- The magnet body of a spring-applied motor brake. It holds the coil and springs and attracts a steel armature, 135 mm outside and 50 mm inside, across an air gap of 0.25 mm.
- Datum: its rear mounting face, on the shaft's axis.
- Housing: a 136 H7 recess, 2 mm deep, and four M6 screws on a 120 mm circle at 45°, 135°, 225° and 315°.
- A bearing of 62 mm outside diameter lies 0.5 mm behind the datum, and must be free to move 2.5 mm forward.
- The shaft passes through: 35 mm.
- Coil: 24 V DC, 79.4 x 106.6 mm, 16 mm long; leads leave rearward at 46 mm radius, 247.5°.
- Six springs, 9.5 mm in diameter, on the 120 mm circle from 0°. Together they push 1,264 N on the released armature and are then 19 mm long.
- Three M5 screws enter from the front by 11 mm, on the same circle at 90°, 210° and 330°.
- Room: 27 mm long, 144 mm in diameter.
- 3,000 a year, in brake dust.

The body is a flux path first, so it is plain low-carbon steel, S235, zinc plated. Thick-walled tube saves boring out the middle; the coil groove is turned, and pockets and threads are milled.

- **Flux:** a groove 79 to 107 mm wide and 17 mm deep takes the coil. In a length of 24 mm it leaves a 7 mm back. At 1.5 T that passes 2.6 mWb, which pulls about 1,500 N over both pole rings, against 1,264 N of springs.
- **Springs:** six pockets, 10 mm wide and 19 mm deep, let the armature close right up to the poles. They leave only 1.5 mm to the coil groove.
- **Threads:** M5 from the front and M6 from the rear share the 120 mm circle at different angles, each 13 mm deep.
- **Rear:** the register is 135.94 mm, and a recess of 66 x 2 mm gives the bearing its 2.5 mm.
- **Bore:** 50 mm clears the shaft by 7.5 mm all round.

The model, in CadQuery:

```python
"""Coil carrier. Its origin lies in its pole face."""

import math
import cadquery as cq

LEAD_IN = 0.5
TAP_DRILL = {4: 3.3, 5: 4.2, 6: 5, 8: 6.8}
LEAD_HOLE_D = 6
COIL_LEAD_R, COIL_LEAD_ANGLE = 46, 247.5
BRAKE_D, BRAKE_PLAY, BRAKE_BORE, CARRIER_L, CARRIER_REGISTER_L = 136, 0.06, 50, 24, 12
FLOAT_RELIEF = (66, 2)                      # in the carrier's back, so that the rear bearing can float 2.5 forward
PLATE_D = 135
COIL_GROOVE = (79, 107, 17)                 # inside, outside, depth; hot and at 21.6 V the coil still pulls in across 0.45
BRAKE_PCD = 120
SPRINGS, SPRING_POCKET = 6, (10, 19)
SPACERS = 3
SPACER_START = 90
PLATE_THREAD = 5
BRAKE_SCREWS = 4
BRAKE_SCREW_START = 45
BRAKE_THREAD = 6
CARRIER_THREAD_DEPTH, CARRIER_DRILL_DEPTH = 13, 16.5


def polar(r, angle):
    return (r * math.cos(math.radians(angle)), r * math.sin(math.radians(angle)))


def circle_of(d, count, start=0):
    return [polar(d / 2, start + 360 * k / count) for k in range(count)]


def lean(depth, angle):
    return depth * math.tan(math.radians(angle))


BRAKE_SCREW_PLACES = circle_of(BRAKE_PCD, BRAKE_SCREWS, BRAKE_SCREW_START)
SPACER_PLACES = circle_of(BRAKE_PCD, SPACERS, SPACER_START)
SPRING_PLACES = circle_of(BRAKE_PCD, SPRINGS)
COIL_LEAD_AT = polar(COIL_LEAD_R, COIL_LEAD_ANGLE)


def contour(*corners):
    """(diameter, z) points of a turned contour; a third number chamfers that corner."""
    points = []
    for k, (d, z, *cut) in enumerate(corners):
        if not cut:
            points.append((d, z))
            continue
        for other in (corners[k - 1], corners[(k + 1) % len(corners)]):
            run = math.hypot((other[0] - d) / 2, other[1] - z)
            points.append((d + (other[0] - d) * cut[0] / run, z + (other[1] - z) * cut[0] / run))
    return points


def section(*corners):
    """The half section of a turned shape, to be revolved about z."""
    return cq.Workplane("XZ").polyline([(d / 2, z) for d, z in contour(*corners)]).close()


def blind_hole(d, depth, thread=0, thread_depth=0):
    """A drilled hole from z = 0 downward, with its point, and its thread at the major diameter."""
    mouth = [(thread, 0), (thread, -thread_depth), (d, -thread_depth)] if thread else [(d, 0)]
    return section((0, 0), *mouth, (d, -depth), (0, -depth - lean(d / 2, 20))).revolve(360, (0, 0, 0), (0, 1, 0))


def tapped(thread, thread_depth, drill_depth):
    return blind_hole(TAP_DRILL[thread], drill_depth, thread, thread_depth)


def facing(hole, points, z, up=True):
    """Copies of a hole in a face at z that looks to the rear (up) or to the front."""
    tool = hole.rotate((0, 0, 0), (1, 0, 0), 0 if up else 180).val()
    return (
        cq.Workplane("XY", origin=(0, 0, z))
        .pushPoints(points)
        .eachpoint(lambda place: tool.moved(place), useLocalCoordinates=True)
    )


CARRIER_D, CARRIER_STEP_Z = BRAKE_D - BRAKE_PLAY, CARRIER_L - CARRIER_REGISTER_L
CARRIER_BORE = contour((CARRIER_D, CARRIER_L), (FLOAT_RELIEF[0], CARRIER_L, LEAD_IN), (FLOAT_RELIEF[0], CARRIER_L - FLOAT_RELIEF[1]),
                       (BRAKE_BORE, CARRIER_L - FLOAT_RELIEF[1], LEAD_IN), (BRAKE_BORE, 0))[1:-1]

carrier = (
    section((BRAKE_BORE, 0, LEAD_IN), (PLATE_D, 0, LEAD_IN), (PLATE_D, CARRIER_STEP_Z - 1), (CARRIER_D, CARRIER_STEP_Z), (CARRIER_D, CARRIER_L, LEAD_IN),
            *CARRIER_BORE)
    .revolve(360, (0, 0, 0), (0, 1, 0))
    .copyWorkplane(cq.Workplane("XY"))
    .circle(COIL_GROOVE[1] / 2).circle(COIL_GROOVE[0] / 2).cutBlind(COIL_GROOVE[2])
    .pushPoints(SPRING_PLACES).circle(SPRING_POCKET[0] / 2).cutBlind(SPRING_POCKET[1])
    .cut(facing(tapped(PLATE_THREAD, CARRIER_THREAD_DEPTH, CARRIER_DRILL_DEPTH), SPACER_PLACES, 0, up=False))
    .cut(facing(tapped(BRAKE_THREAD, CARRIER_THREAD_DEPTH, CARRIER_DRILL_DEPTH), BRAKE_SCREW_PLACES, CARRIER_L))
    .pushPoints([COIL_LEAD_AT]).circle(LEAD_HOLE_D / 2).cutBlind(CARRIER_L + 1)
)

result = carrier
```
